Bolted to a robot's elbow, this housing carries the forearm's reducer and encloses its greased gears; its weight loads the arm, and 1,000 are needed a year. From the forearm axis in the rear face (x forward, y left, z up, mm), a motor plate and the elbow's M10 threads lie behind at (y, z) = (90, −25), (92, 78), (−103, 73), (−103, −4), (−103, −92), (−22, −96), with 8 mm pins at (40, 81), (−103, −48); wheels up to 75 across turn on the axis, and pinions up to 63 across stand 60 off it at 30°, 140° and 226°, reaching x = 52. The reducer, 132 across with twelve M6 on 146, seats at x = 123 before a 52 × 7 bearing at x = 74, and brings 2,100 N m of bending; a 38 mm stop pin enters from the left at x = 56, z = −64, mouth y = 78, with 39 kN and, at the mouth, 2.6 kN m; a hose clip needs an M5 below at x = 90, and the joint's zero gauge a reamed 6 mm hole on top at x = 93.

The shape has to change from a wide flange, round three offset pinions, to a round nose. A sand casting in A356 does that in one light piece, with only the seats, joint faces and holes machined. It is heat-treated to T6 before that, since as cast the alloy has only about half the yield strength.

The bending moment leaves the body at the flange, so the flange is 18 mm thick and runs into the body with an 8 mm fillet. Where the round nose stands out past this fillet, as it does for about 55 mm across the top, it would meet the flange in a sharp corner, so it has a 5 mm fillet of its own. The screw heads sit in 22 mm counterbores that leave 16 mm under them.

The nose is about 168 mm across. Round the 132 mm reducer bore that leaves 18 mm of wall, which holds the M6 threads. The bearing's seat is bored from the same side as the reducer's, so the two share an axis.

The stop pin sits 48 mm deep in an 84 mm boss, with 23 mm of metal round its mouth to take its bending. Grease for the gears goes in at the top while the port at the bottom is open. The reducer's grease has two ports of its own, on opposite sides of the nose.

The model, in build123d:

```python
"""Gear case. The axes look the same ways as the brief's, but the origin lies on the elbow's axis: the brief's datum is at (122, 0, 170). J1 to J6 are the robot's joints, from its base to its tool."""

import functools
import math
from typing import NamedTuple
from build123d import *

class Holes(NamedTuple):
    """Equal holes that open toward side in the face at level. thread: tapped so deep. sink: a counterbore's diameter and depth. countersink: its diameter."""
    side: str
    level: float
    at: list
    d: float
    depth: float
    thread: float = 0
    sink: tuple = ()
    reamed: bool = False
    countersink: float = 0


class Seat(NamedTuple):
    """A machined bore or round face, from level down to depth. cored: what is open already. lead: its lead-in chamfer."""
    side: str
    level: float
    at: tuple
    d: float
    depth: float
    cored: float = 0
    lead: float = 0


class Ramp(NamedTuple):
    """The 30 degree lead-in over which an O-ring enters a bore of diameter d."""
    side: str
    level: float
    at: tuple
    d: float
    length: float = 2


class Flat(NamedTuple):
    """A machined face at level. rim: only so wide a border of its outline is metal."""
    side: str
    level: float
    corners: list
    rim: float = 0


class Groove(NamedTuple):
    """An O-ring's groove in the face at level: round, of mean diameter d about at, or along the outline at."""
    side: str
    level: float
    at: tuple
    d: float = 0


class Gear(NamedTuple):
    module: float
    teeth: int

    @property
    def tip(self):
        return self.module * (self.teeth + 2)


class Turned(NamedTuple):
    """Half section along Z: (diameter, z) outside and inside. grooves: (diameter, from, to). edge: the chamfer at its ends. collar: the diameter that isn't ground."""
    outside: list
    inside: list = []
    grooves: list = []
    edge: float = 0.5
    collar: float = 0


class Reducer(NamedTuple):
    """A cycloidal reducer: output face on z = 0, input toward +Z. flange: diameter, from, to. tail: behind its second main bearing."""
    carrier: float
    length: float
    case: float
    case_from: float
    flange: tuple
    bore: float
    race: float
    case_holes: Holes
    carrier_holes: list
    nose: tuple = ()
    tail: float = 12


class Stop(NamedTuple):
    """A hard stop's pin: the diameters of its shank, of the neck that bends, and of the sleeve at its tip. Its seat's mouth is at z = 0."""
    shank: float
    neck: float
    outside: float

    @property
    def sleeve(self):
        """It is stretched by 1 into its groove, and drawn free."""
        return self.neck - 3, self.outside, SLEEVE_SPAN[1] - SLEEVE_SPAN[0]

    @property
    def pin(self):
        d = self.shank - PLAY / 2
        return Turned([(d, -STOP_SEAT), (d, 0), (self.neck + 2, STOP_TAPER / 2), (self.neck, STOP_TAPER), (self.neck, STOP_REACH)], [],
                      [(self.shank - 3, -STOP_SEAT / 2 - 4.5, -STOP_SEAT / 2 + 4.5), (self.neck - 2, *SLEEVE_SPAN)], edge=1)


def polar(r, angle, centre=(0, 0)):
    return centre[0] + r * math.cos(math.radians(angle)), centre[1] + r * math.sin(math.radians(angle))


def ring(d, count, start=0, centre=(0, 0)):
    return [polar(d / 2, start + 360 * k / count, centre) for k in range(count)]


def rectangle(u0, u1, v0, v1, r=0):
    return [(u0, v0, r), (u1, v0, r), (u1, v1, r), (u0, v1, r)]


SHOULDER = (150, 565)  # J2, forward of J1 and above the foot face
ARM_LENGTH = 1150
FOREARM_OFFSET = 170
CENTRE = (0, 0)
ROLL_AXIS = (0, FOREARM_OFFSET)
STOCK = 3  # left on castings for machining
DRAFT = 1.5
PLAY = 0.1  # on the diameter of a pilot, and of what runs in a bought unit
SEATED = 0.01
GROOVE_WIDE = 3
GROOVE_DEEP = 1.6
RAMP_SLOPE = math.tan(math.radians(30))
G18, G14 = 9.73, 13.16  # ISO 228 pipe threads
PITCH = {3: 0.5, 4: 0.7, 5: 0.8, 6: 1, 8: 1.25, 10: 1.5, 12: 1.75, 16: 2, 20: 2.5, G18: 0.907, G14: 1.337}
CLEAR = {3: 3.4, 4: 4.5, 5: 5.5, 6: 6.6, 8: 9, 10: 11, 12: 13.5, 16: 17.5, 20: 22}


def tapped(side, level, at, size, thread):
    return Holes(side, level, at, size, thread + math.ceil(3 * PITCH[size]), thread)


def tapped_through(side, level, at, size, thickness):
    return Holes(side, level, at, size, thickness, thickness)


def clear(side, level, at, size, depth, sink=()):
    return Holes(side, level, at, CLEAR[size], depth, sink=sink)


PORT = Holes("+Z", 0, [CENTRE], G18, 47, 13)  # each gear room is filled with grease through one port while another is open
SHORT_PORT = PORT._replace(depth=30)
ZERO_HOLE = Holes("+Z", 0, [CENTRE], 6, 7, reamed=True)  # one on each side of every joint; a two-pin gauge enters both at the joint's zero
STOP_SEAT, STOP_TAPER, STOP_REACH, SLEEVE_SPAN = 48, 12, 80, (60, 78)
ELBOW_STOP = Stop(38, 30, 50)
STOP_SCREW = (8, 25)  # a set screw, whose tip stands in the shank's groove


def stop_seat(stop, side, level, at):
    return Seat(side, level, at, stop.shank, STOP_SEAT, 0, 0.5)


WRIST_PINION = Gear(1.5, 32)
WRIST_WHEEL = Gear(1.5, 48)
WRIST_MOTOR_ANGLE = {"J4": 30, "J5": 140, "J6": 226}


def centres(a, b):
    return a.module * (a.teeth + b.teeth) / 2


WRIST_MOTOR = {axis: polar(centres(WRIST_PINION, WRIST_WHEEL), angle, ROLL_AXIS) for axis, angle in WRIST_MOTOR_ANGLE.items()}
J4_CARRIER_BOLTS = ring(72, 12, 15)
J6_CASE_BOLTS = ring(123, 12, 180)[1:]
J6_CARRIER_BOLTS = ring(76, 8, 22.5)
J4_REDUCER = Reducer(100, 84, 132, 5, (160, 6, 43), 40, 12, clear("-Z", 6, ring(146, 12), 6, 37, (11, 21)), [tapped("-Z", 0, J4_CARRIER_BOLTS, 8, 16)])
J6_REDUCER = Reducer(88, 47, 112, 4, (136, 5, 42), 24, 6, clear("-Z", 5, J6_CASE_BOLTS, 5, 37, (9.5, 19)), [tapped("-Z", 0, J6_CARRIER_BOLTS, 6, 13)])
BASE_FRONT = 230
STOP_RADIUS, STOP_FLOOR = 250, 158
STOP_BLOCK = (40, 48, 42)
DRUM_D = 340
J2_HOUSING_D = 368
STOP_FACE = STOP_FLOOR + STOP_BLOCK[2] + SLEEVE_SPAN[0]
EAR_HALF = 56


def moved(places, by):
    return [(u + by[0], v + by[1], *rest) for u, v, *rest in places]


HUB_D = 330
J3_STOP, J3_STOP_FACE, J3_STOP_BOSS = (178, 106), 78, 84  # the stop pin, in the elbow's frame
J3_HOUSING_D = 270
BOX_FRONT = 110
BOX_TOP = 268
MOTOR_PLATE = 12
PLATE_BOLTS = [(90, 145), (92, 248), (-103, 243), (-103, 166), (-103, 78), (-22, 74)]
PLATE_DOWELS = [(40, 251), (-103, 122)]
PIN_SUNK = 10
CASE_REAR, CASE_FLANGE, J4_SEAT, CASE_NOSE_D = BOX_FRONT + MOTOR_PLATE, 18, 245, 168
CASE_FILLET = 8  # the forearm's moment bends the flange where it leaves the body
NOSE_FILLET = 5  # where the nose stands out past the body's fillet
CASE_OUTLINE = [(108, 132, 12), (108, BOX_TOP, 12), (-118, BOX_TOP, 16), (-118, 62, 16), (-10, 62, 16), (60, 132, 20)]
CASE_BODY = [(88, 168, 30), (88, 240, 36), (-86, 246, 40), (-84, 84, 40), (-20, 84, 30)]
J4_FACE = J4_SEAT + J4_REDUCER.flange[2]
J4_BEARING = J4_FACE - J4_REDUCER.length - 8
J4_PORTS = {"inlet": 0, "outlet": 180}  # the reducer's own grease ports; each ends in a pocket in the floor behind it
CASE_CUTS = {
    "rear": Flat("-X", CASE_REAR, CASE_OUTLINE),
    "dowels": Holes("-X", CASE_REAR, PLATE_DOWELS, 8, PIN_SUNK, reamed=True),
    "nose": Seat("+X", J4_SEAT, ROLL_AXIS, CASE_NOSE_D + 4, 0, J4_REDUCER.case - 2 * STOCK),
    "spigot": Seat("+X", J4_SEAT, ROLL_AXIS, J4_REDUCER.case, J4_SEAT - J4_BEARING - 7, J4_REDUCER.case - 2 * STOCK, 1),
    "bearing": Seat("+X", J4_BEARING + 7, ROLL_AXIS, 52 - SEATED, 7, 46, 0.5),
    "J4 bolts": tapped("+X", J4_SEAT, moved(J4_REDUCER.case_holes.at, ROLL_AXIS), 6, 16),
    "bolts": clear("+X", J4_SEAT, PLATE_BOLTS, 10, J4_SEAT - CASE_REAR, (22, J4_SEAT - CASE_REAR - CASE_FLANGE + 2)),
    "inlet": Holes("+Z", 256, [(160, -30)], G14, 30, 28, (22, 12)),
    "drain": tapped_through("-Z", 83, [(154, -45)], G18, 12),
    "clip": Holes("-Z", FOREARM_OFFSET - 86, [(212, 0)], 5, 15, 12, (40, 3)),
    "stop seat": stop_seat(ELBOW_STOP, "+Y", J3_STOP_FACE, J3_STOP),
    "stop screw": tapped_through("-Z", J3_STOP[1] - J3_STOP_BOSS / 2, [(J3_STOP[0], J3_STOP_FACE - STOP_SEAT / 2)], STOP_SCREW[0], (J3_STOP_BOSS - ELBOW_STOP.shank) / 2 + 1),
    **{f"grease {job}": Seat("+X", J4_BEARING + 7, polar(54, angle, ROLL_AXIS), 22, 9) for job, angle in J4_PORTS.items()},
}
ROOT_D = 156
HEAD_D = 108
RING_D = 178
TOOL_FLANGE = Turned([(125, -15), (125, 0)], [(J6_REDUCER.carrier, -15), (J6_REDUCER.carrier, -12), (40, -12), (40, -6), (63, -6), (63, 0)])


def spot(axis, level, u, v):
    return Vector({"X": (level, u, v), "Y": (u, level, v), "Z": (u, v, level)}[axis[-1]])


def sense(side):
    return -1 if side[0] == "-" else 1


def way(side):
    return spot(side, sense(side), 0, 0)


def on(side, level, at=CENTRE, turn=0):
    """The place in the face at level whose Z looks toward side, and whose X is turned from u toward v."""
    return Plane(spot(side, level, *at), x_dir=spot(side, 0, *polar(1, turn)), z_dir=way(side)).location


def around(corners):
    """Each corner with its radius, and the ways to its two neighbours."""
    points = [Vector(*c[:2]) for c in corners]
    for k, (c, p) in enumerate(zip(corners, points)):
        yield p, c[2] if len(c) > 2 else 0, (points[k - 1] - p).normalized(), (points[(k + 1) % len(points)] - p).normalized()


def grown(corners, by, least=2):
    """The outline moved outward; its corners stay concentric."""
    turn = math.copysign(1, sum(a[0] * b[1] - a[1] * b[0] for a, b in zip(corners, [*corners[1:], corners[0]])))
    result = []
    for p, r, back, ahead in around(corners):
        bend = ahead.cross(back).Z * turn
        q = p - (back + ahead) * (by / bend)
        result.append((q.X, q.Y, r and max(r + by * math.copysign(1, bend), least)))
    return result


def rounded(corners):
    """Each corner as one point, or as the start, middle and end of its arc."""
    for p, r, back, ahead in around(corners):
        half = math.radians(back.get_angle(ahead)) / 2
        yield [p + back * (r / math.tan(half)), p + (back + ahead).normalized() * (r / math.sin(half) - r), p + ahead * (r / math.tan(half))] if r else [p]


def figure(corners, place):
    arcs = [[place(p.X, p.Y) for p in arc] for arc in rounded(corners)]
    edges = []
    for arc, following in zip(arcs, arcs[1:] + arcs[:1]):
        if len(arc) == 3:
            edges.append(Edge.make_three_point_arc(*arc))
        edges.append(Edge.make_line(arc[-1], following[0]))
    return Face(Wire(edges))


def sketch(axis, level, corners):
    return figure(corners, lambda u, v: spot(axis, level, u, v))


def pad(axis, corners, start, end, draft=0, mode=Mode.ADD):
    """Extrudes an outline from start to end; with draft it narrows toward the end."""
    if draft:
        far = grown(corners, -abs(end - start) * math.tan(math.radians(draft)))
        loft([sketch(axis, start, corners), sketch(axis, end, far)], ruled=True, mode=mode)
    else:
        extrude(sketch(axis, start, corners), abs(end - start), dir=spot(axis, end - start, 0, 0).normalized(), mode=mode)


def spin(axis, at, profile, mode=Mode.ADD):
    """Revolves a profile of (radius, level) about the axis through at."""
    revolve(figure(profile, lambda r, level: spot(axis, level, at[0] + r, at[1])), Axis(spot(axis, 0, *at), spot(axis, 1, 0, 0)), mode=mode)


def boss(axis, at, d, start, end, edge=0, draft=0, mode=Mode.ADD):
    spin(axis, at, [(0, start), (d / 2, start), (d / 2 - abs(end - start) * math.tan(math.radians(draft)), end, edge), (0, end)], mode)


def tap_drill(size):
    core = size - PITCH[size]
    return round(core + 0.001, 1) if core < 13 else round(2 * core) / 2


def revolved(profile):
    with BuildPart() as tool:
        spin("Z", CENTRE, profile)
    return tool.part


def machine(*cuts, frames=(Location(),)):
    """Takes holes, seats, flats and grooves out of the piece that is being built; frames: the places of holes in slanted walls."""
    for cut in cuts:
        if isinstance(cut, Flat):
            pad(cut.side, cut.corners, cut.level, cut.level + sense(cut.side) * (STOCK + 1), mode=Mode.SUBTRACT)
            continue
        r = cut.d / 2
        if isinstance(cut, Groove):
            floor, half = cut.level - sense(cut.side) * GROOVE_DEEP, GROOVE_WIDE / 2
            if r:
                spin(cut.side, cut.at, rectangle(r - half, r + half, floor, cut.level), Mode.SUBTRACT)
            else:
                extrude(sketch(cut.side, floor, grown(cut.at, half)) - sketch(cut.side, floor, grown(cut.at, -half)), GROOVE_DEEP, dir=way(cut.side), mode=Mode.SUBTRACT)
            continue
        if isinstance(cut, Ramp):
            profile = [(0, -cut.length - 1), (r - RAMP_SLOPE, -cut.length - 1), (r + (cut.length + 1) * RAMP_SLOPE, 1), (0, 1)]
        elif isinstance(cut, Seat):
            mouth = [(r, -cut.lead), (r + cut.lead, 0)] if cut.lead else []
            profile = [(0, -cut.depth), (r, -cut.depth), *mouth, (r + cut.lead, STOCK + 1), (0, STOCK + 1)]
        else:
            core = tap_drill(cut.d) / 2 if 0 < cut.thread < cut.depth else r
            thread = [(core, -cut.thread), (r, -cut.thread)] if core < r else []
            mouth = [(r, -cut.sink[1]), (cut.sink[0] / 2, -cut.sink[1]), (cut.sink[0] / 2, 0.5)] if cut.sink else [(r, 0.5)]
            if cut.countersink:
                mouth = [(r, r - cut.countersink / 2), (cut.countersink / 2, 0), (cut.countersink / 2, 0.5)]
            profile = [(0, -cut.depth), (core, -cut.depth), *thread, *mouth, (0, 0.5)]
        tool = revolved(profile)
        with Locations(*[frame * on(cut.side, cut.level, at) for frame in frames for at in (cut.at if isinstance(cut, Holes) else [cut.at])]):
            add(tool, mode=Mode.SUBTRACT)


def on_drum(axis, level, d, *angles):
    """Places on a cylinder about the axis; Z looks outward."""
    return [Plane(spot(axis, level, *polar(d / 2, angle)), z_dir=spot(axis, 0, *polar(1, angle))).location for angle in angles]


PORTS = {"J1": on_drum("Z", 295, DRUM_D + 2, 32), "J3": on_drum("Y", 47, J3_HOUSING_D, 19, 259), "J6": on_drum("X", 109, 137, 75, 255),
         "J4": [Pos(0, *ROLL_AXIS) * place for place in on_drum("X", J4_BEARING + 3, CASE_NOSE_D + 3, *J4_PORTS.values())]}
ZERO_HOLES = {  # in pairs across J1 to J6
    "Base": [on("+X", BASE_FRONT - 2, (0, 150))], "Turret": [on("+X", STOP_RADIUS + EAR_HALF, (0, STOP_FACE + STOP_SEAT / 2)), on("+X", SHOULDER[0] + J2_HOUSING_D / 2 - 2, (0, SHOULDER[1]))],
    "Lower arm": [on("+X", HUB_D / 2 - 2, (90, 0)), on("+X", 115, (132, ARM_LENGTH))], "Elbow housing": [on("+X", J3_HOUSING_D / 2, (50, 0))],
    "Gear case": [on("+Z", FOREARM_OFFSET + CASE_NOSE_D / 2 + 1, (215, 0))], "Forearm root": [on("+Y", ROOT_D / 2, (0, 305))], "Wrist body": [on("+Z", HEAD_D / 2, (0, 34))],
    "Tilting housing": [on("+Z", RING_D / 2 - 2, (0, 64)), *on_drum("X", 114, 136, 105)], "Tool flange": on_drum("Z", -7.5, TOOL_FLANGE.outside[0][0], 105 + 90),
}


def circle_like(corners, r, centre):
    """A circle drawn with the sides of an outline, so that the two loft into each other."""
    sides = [math.atan2(a[0] - b[0], b[1] - a[1]) for a, b in zip([corners[-1], *corners], corners)]
    halves = [(b - a) % math.tau / 2 for a, b in zip(sides, sides[1:] + sides[:1])]
    return [(*polar(r / math.cos(half), math.degrees(side + half), centre), r - 1) for side, half in zip(sides, halves)]


@functools.cache
def gear_case_outside():
    with BuildPart() as root:  # the nose's fillet: sunk a little into nose and flange, and cut off short of the flange's edge, which the nose overhangs at the lower left
        r, level = CASE_NOSE_D / 2 + 2.7, CASE_REAR + CASE_FLANGE - 0.1
        spin("X", ROLL_AXIS, [(r - 5, level - 1), (r + NOSE_FILLET + 1, level - 1), (r + NOSE_FILLET + 1, level), (r, level, NOSE_FILLET), (r, level + NOSE_FILLET + 1), (r - 5, level + NOSE_FILLET + 1)])
        pad("X", grown(CASE_OUTLINE, -3), level - 2, level + NOSE_FILLET + 2, mode=Mode.INTERSECT)
    with BuildPart() as case:
        pad("X", grown(CASE_OUTLINE, -1), CASE_REAR - STOCK, CASE_REAR + CASE_FLANGE, 2)
        loft([sketch("X", CASE_REAR, grown(CASE_BODY, 2)), sketch("X", 184, CASE_BODY), sketch("X", 214, circle_like(CASE_BODY, 70, ROLL_AXIS))], ruled=True)
        fillet(case.faces().filter_by(Axis.X).sort_by(Axis.X)[1].inner_wires()[0].edges(), CASE_FILLET)
        boss("X", ROLL_AXIS, CASE_NOSE_D + 6, CASE_REAR + CASE_FLANGE - 2, J4_SEAT + STOCK, draft=DRAFT)
        add(root.part)
        boss("Y", J3_STOP, J3_STOP_BOSS, J3_STOP_FACE - STOP_SEAT - 8, J3_STOP_FACE, 4)
    return case.part


@functools.cache
def gear_case_room():
    with BuildPart() as room:
        boss("X", ROLL_AXIS, 104, CASE_REAR - 30, J4_BEARING - 8, 12, 2)
        for axis, at in WRIST_MOTOR.items():
            boss("X", at, 72 if axis == "J6" else 62, CASE_REAR - 30, 184 if axis == "J4" else 170, 6, 2)
        boss("X", ROLL_AXIS, 47, CASE_REAR, J4_SEAT)
        boss("X", ROLL_AXIS, J4_REDUCER.case - 2 * STOCK, J4_BEARING + 7, J4_SEAT + 30)
    return room.part


with BuildPart() as case:
    add(gear_case_outside())
    add(gear_case_room(), mode=Mode.SUBTRACT)
    machine(*CASE_CUTS.values())
    machine(ZERO_HOLE, frames=ZERO_HOLES["Gear case"])
    machine(SHORT_PORT, frames=PORTS["J4"])

result = case.part
```
